Inside a small slide, return springs are hooked between the two halves. This part holds one end of one spring.

- It is put in from outside, through a wall 8 mm thick with an M4 thread. The outer face has a counterbore 6.5 mm wide and 2.3 mm deep, and nothing may stand above that face.
- The spring's axis lies 12.5 mm in from the outer face. Its loop is of 1 mm wire and must not slide along the part.
- The opposite wall begins 17 mm in from the outer face.
- Pull: up to 40 N, square to the part, changing with every stroke.
- At assembly the loop is held in place with a hook while the part goes in through it.
- Saline may seep in, and the slide is not opened for service.

Eight go into each product, 800 a year.

It is a screw with a plain pin in front, so it can be driven in from outside through a waiting loop. The pin is 3 mm in diameter, thinner than the M4 thread, and has a 0.4 mm chamfer to find the loop.

A neck, 2.2 mm in diameter and 1.5 mm long, lies 10.2 mm below the head, which puts it on the spring's axis. The 1 mm wire drops in and stays there. The tip ends 14.8 mm from the outer face, 2.2 mm short of the opposite wall.

The pull acts 4.5 mm beyond the thread: 40 x 4.5 / 2.65 mm³ = 68 MPa in the 3 mm pin, which is low for stainless steel.

The head is 6 mm wide and 2 mm high, so it sinks 0.3 mm into its counterbore. It has a 1.2 mm driver slot. A 1.1 mm relief under the head lets it seat.

I chose 6 mm bar of 303 because it cuts freely, but its sulphur lets it pit in saline, and nobody would see that in a closed slide. The bar must be changed to 316 before the part is made; that cuts more slowly, but every size stays. The head keeps the bar's diameter.

The part in FreeCAD (millimetres):

```python
"""Spring anchor. z = 0 is the underside of the head, 2.3 mm in from the wall's outer face; the pin points along -Z, into the slide."""

import FreeCAD as App
import Part
from FreeCAD import Vector

M4 = 4
EDGE = 0.4  # chamfer of small turned pieces
SLIDE_H = 25
FLOOR = 8
TRACK_Z = SLIDE_H / 2
ANCHOR_L = 12.5
ANCHOR_D = 3
ANCHOR_NECK_D = 2.2
ANCHOR_NECK_L = 1.5
ANCHOR_HEAD_D, ANCHOR_HEAD_H, ANCHOR_SLOT, ANCHOR_RELIEF = 6, 2, 1.2, 1.1
ANCHOR_CBORE_DEEP = 2.3

head = Part.makeCylinder(ANCHOR_HEAD_D / 2, ANCHOR_HEAD_H)
pin = Part.makeCylinder(ANCHOR_D / 2, ANCHOR_L, Vector(0, 0, -ANCHOR_L))
pin = pin.makeChamfer(EDGE, [e for e in pin.Edges if e.CenterOfMass.z < -ANCHOR_L + EDGE])

thread_l = FLOOR - ANCHOR_CBORE_DEEP - ANCHOR_RELIEF
thread = Part.makeCylinder(M4 / 2, thread_l, Vector(0, 0, -ANCHOR_RELIEF - thread_l))
anchor = head.multiFuse([pin, thread]).removeSplitter()

neck_base = Vector(0, 0, ANCHOR_CBORE_DEEP - TRACK_Z - ANCHOR_NECK_L / 2)
groove = Part.makeCylinder(M4 / 2, ANCHOR_NECK_L, neck_base).cut(
    Part.makeCylinder(ANCHOR_NECK_D / 2, ANCHOR_NECK_L, neck_base)
)
anchor = anchor.cut(groove)

# the slot runs out past the head on both sides
slot = Part.makeBox(
    2 * ANCHOR_HEAD_D, ANCHOR_SLOT, ANCHOR_HEAD_H,
    Vector(-ANCHOR_HEAD_D, -ANCHOR_SLOT / 2, ANCHOR_HEAD_H / 2),
)
anchor = anchor.cut(slot).removeSplitter()

result = anchor
Part.show(result)
```
